Needed 10,000 times a year, this cover closes the front of a desk robot's torso and meets a rear shell at the plane y = 0 (front at -y, z from the desk), where that shell is barrel-shaped, 88 mm wide at z 73 and 2.2 mm thick. It leaves room for a neck collar of 25.6 mm radius at z 108, for a dark bowl below a wavy seam (z 45.7 at the front, 53.5 at the sides) with a lip 1 mm thick that stands 1.2 mm up inside this cover's edge, and for half of each shoulder socket, an egg 38.6 mm fore and aft by 33.2 mm high on an axis through x ±45.5, z 91.5 that leans up 17°. Four 2 mm screws from behind, at x ±26, z 101 and x ±31, z 56, pass lugs whose front faces lie at y -12.5 and end at y -20.5; a servo inside reaches y -27 and the gear on it y -32.5, and a hand lifts the 7 N robot by this cover.

This is a show face with almost no load, so the question is how to mould it with clean openings and no visible screw. I use cream ABS, 2.2 mm thick.

The collar, bowl and shoulder openings all cross the edge of the shell. Their edges lean by 3° to 4° from the seam, so the core forms them as the tool opens along y, and no slides are needed.

Four bosses, 4.2 mm across, grow from the inner skin back to y -12.5, where they bear on the lugs. The screws then have 8 mm of thread in 1.6 mm pilots, and nothing breaks through the front.

Along y = 0 a tongue about 1 mm thick reaches 1.2 mm into the rear shell. It keeps the two skins level and leaves dust no straight way in.

CAD program (CadQuery, mm):

```python
"""Torso front."""

import math
import cadquery as cq

WALL = 2.2
DRAFT, PIN_DRAFT = 0.7, 0.55  # degrees: on bosses and ribs, and on long pins and walls
LIP_H, LIP_W, LIP_PLAY = 1.2, WALL / 2, 0.1  # half lap at the seams
PILOT = 1.6
BOSS = 4.2
PLAY = 0.2  # round a moulding that lies in another; on the diameter in running fits
SHUT_OFF, CREASE = 4, 0.15  # degrees at which a mould's halves meet; to lean so, an opening across a seam comes to a point of this height
TORSO_W, TORSO_D, TORSO_N = 88, 82, 3.5
BELLY_Z, TORSO_UP, TORSO_DOWN = 73, 37, 38.8
BOWL_SEAM, BOWL_SLOPE = [(0, 47.7), (12, 47.7), (22, 47.8), (30, 49), (37, 51.4), (44, 53.9), (80, 69)], 3  # x, z; it drops so many degrees to the front and the back
COLLAR_R = 25.6
SHELL_SCREWS = [(26, 101), (31, 56)]  # x, z, on both sides
LUG_Y = -11.5
LUG_T = 2
SHOULDER_X, SHOULDER_Z, SPLAY = 45.5, 91.5, 17
SOCKET_SEAM = (-7.6, 19.3, 16.6, 2.1, 0.6, -4)  # z at its sides, half width, half length, fullness, middle, and how far below it the widest line lies
MOUNT_BACK = -15
FRONT = (0, -1, 0)


def polar(r, angle):
    return r * math.cos(math.radians(angle)), r * math.sin(math.radians(angle))


SHELL_POINTS = [(way * x, z) for x, z in SHELL_SCREWS for way in (1, -1)]


def rod(start, end, d, draft):
    """A pin, boss or hole of diameter d at its start; it widens toward its end by the draft."""
    start = cq.Vector(*start)
    way = cq.Vector(*end) - start
    cone = cq.Solid.makeCone(d / 2, d / 2 + way.Length * math.tan(math.radians(draft)), way.Length, start, way)
    return cq.Workplane(obj=cone)


def cored(start, way, depth, d):
    """A screw's hole from its mouth at start, where its pin is drawn out."""
    start, way = cq.Vector(*start), cq.Vector(*way)
    return rod((start - way).toTuple(), (start + way * depth).toTuple(), d + 6 * math.tan(math.radians(PIN_DRAFT)), -PIN_DRAFT)


def oval_point(angle, rx, ry, n, cy=0, egg=0):
    c, s = polar(1, angle)
    k = (abs(c) ** n + abs(s) ** n) ** (-1 / n)
    return rx * k * c, cy + ry * k * s - egg * (1 - (k * s) ** 2)


def oval(z, *size):
    """A closed outline at z: half sizes rx and ry, fullness n (2 is an ellipse), middle at y = cy, widest line egg below it."""
    count = 24
    points = [cq.Vector(*oval_point(45 + 360 * k / count, *size), z) for k in range(count)]
    return cq.Wire.assembleEdges([cq.Edge.makeSpline(points, periodic=True, parameters=list(range(count + 1)))])


def creased(z, *size):
    """An oval for an opening across a seam at x = 0: at its top and bottom it leans from the seam."""
    halves = []
    for way in (1, -1):
        points = [cq.Vector(*oval_point(90 - way * 15 * k, *size), z) for k in range(13)]
        points[0], points[-1] = points[0] + cq.Vector(0, CREASE, 0), points[-1] - cq.Vector(0, CREASE, 0)
        c, s = polar(1, SHUT_OFF)
        tangents = [
            cq.Vector(way * c, -s, 0) * (points[1] - points[0]).Length,
            cq.Vector(-way * c, -s, 0) * (points[-1] - points[-2]).Length,
        ]
        halves.append(cq.Edge.makeSpline(points, tangents=tangents, parameters=list(range(13)), scale=False))
    return cq.Wire.assembleEdges(halves)


def inset(row, by, z):
    return (z, row[1] - by, row[2] - by, *row[3:])


def torso_row(angle):
    r, z = oval_point(angle, TORSO_W / 2, TORSO_UP if angle > 0 else TORSO_DOWN, TORSO_N)
    return BELLY_Z + z, r, r - (TORSO_W - TORSO_D) / 2 * (r - COLLAR_R) / (TORSO_W / 2 - COLLAR_R), 2, 0, 0


TORSO_ROWS = [torso_row(-64 + 8 * k) for k in range(17)]


def torso(wall=0.0):
    """A smooth body through rows (z, rx, ry, n, cy, egg), or the room a wall inside it."""
    sections = []
    for k, row in enumerate(TORSO_ROWS):
        a, b = TORSO_ROWS[max(k - 1, 0)], TORSO_ROWS[min(k + 1, len(TORSO_ROWS) - 1)]
        leans = [math.atan2(a[i] - b[i], b[0] - a[0]) for i in (1, 2)]
        drop = wall * math.sin(sum(leans) / 2)
        ins = [wall * math.cos(t) + (wall * math.sin(t) - drop) * math.sin(t) / max(math.cos(t), 0.3) for t in leans]
        sections.append(oval(row[0] - drop, row[1] - ins[0], row[2] - ins[1], *row[3:]))
    return cq.Workplane(obj=cq.Solid.makeLoft(sections))


def below_seam(lift):
    """All that lies under the seam between bowl and shells, in front; its slope is the shells' draft and shut-off."""
    points = [(x, z + lift) for x, z in [(-x, z) for x, z in BOWL_SEAM[:0:-1]] + BOWL_SEAM]
    slope = cq.Vector(0, -1, -math.tan(math.radians(BOWL_SLOPE)))
    outline = (
        cq.Workplane("XZ", origin=(slope * -4).toTuple())
        .spline(points)
        .lineTo(points[-1][0], 0)
        .lineTo(points[0][0], 0)
        .close()
        .val()
    )
    return cq.Workplane(obj=cq.Solid.extrudeLinear(cq.Face.makeFromWires(outline), slope * 90))


def shell_openings():
    """For the collar and the two shoulder mounts."""
    collar, socket = (
        cq.Solid.extrudeLinear(cq.Face.makeFromWires(creased(*row)), cq.Vector(0, 0, 50))
        for row in ((100, COLLAR_R + 0.1, COLLAR_R + 0.1, 2), inset(SOCKET_SEAM, -PLAY, MOUNT_BACK - 2))
    )
    c, s = polar(1, SPLAY)
    shoulder = cq.Plane(origin=(SHOULDER_X, 0, SHOULDER_Z), xDir=(0, 1, 0), normal=(c, 0, s))
    mount = cq.Workplane(obj=socket.moved(cq.Location(shoulder)))
    return [
        cq.Workplane(obj=collar).rotate((0, 0, 0), (0, 0, 1), 90),
        mount,
        mount.rotate((0, 0, 0), (0, 0, 1), 180),
    ]


def torso_shell():
    half = cq.Workplane("XY").box(120, 60, 100, centered=False).translate((-60, -60, 20))
    lap = cq.Workplane("XY").box(120, 1 + LIP_H, 100, centered=False).translate((-60, -1, 20))
    shell = (
        torso().intersect(half)
        .union(torso(LIP_W + LIP_PLAY / 2).intersect(lap))
        .cut(torso(WALL))
        .cut(below_seam(LIP_PLAY))
        .cut(torso(LIP_W - 0.08).intersect(below_seam(LIP_H + 3 * LIP_PLAY)))
    )
    for opening in shell_openings():
        shell = shell.cut(opening)
    return shell


face = LUG_Y - LUG_T / 2
boss_room, hole_room = torso(WALL * 0.7), torso(WALL * 0.85)
front = torso_shell()
for x, z in SHELL_POINTS:
    front = front.union(rod((x, face, z), (x, -45, z), BOSS, DRAFT).intersect(boss_room))
    front = front.cut(cored((x, face, z), FRONT, 20, PILOT).intersect(hole_room))

result = front
```
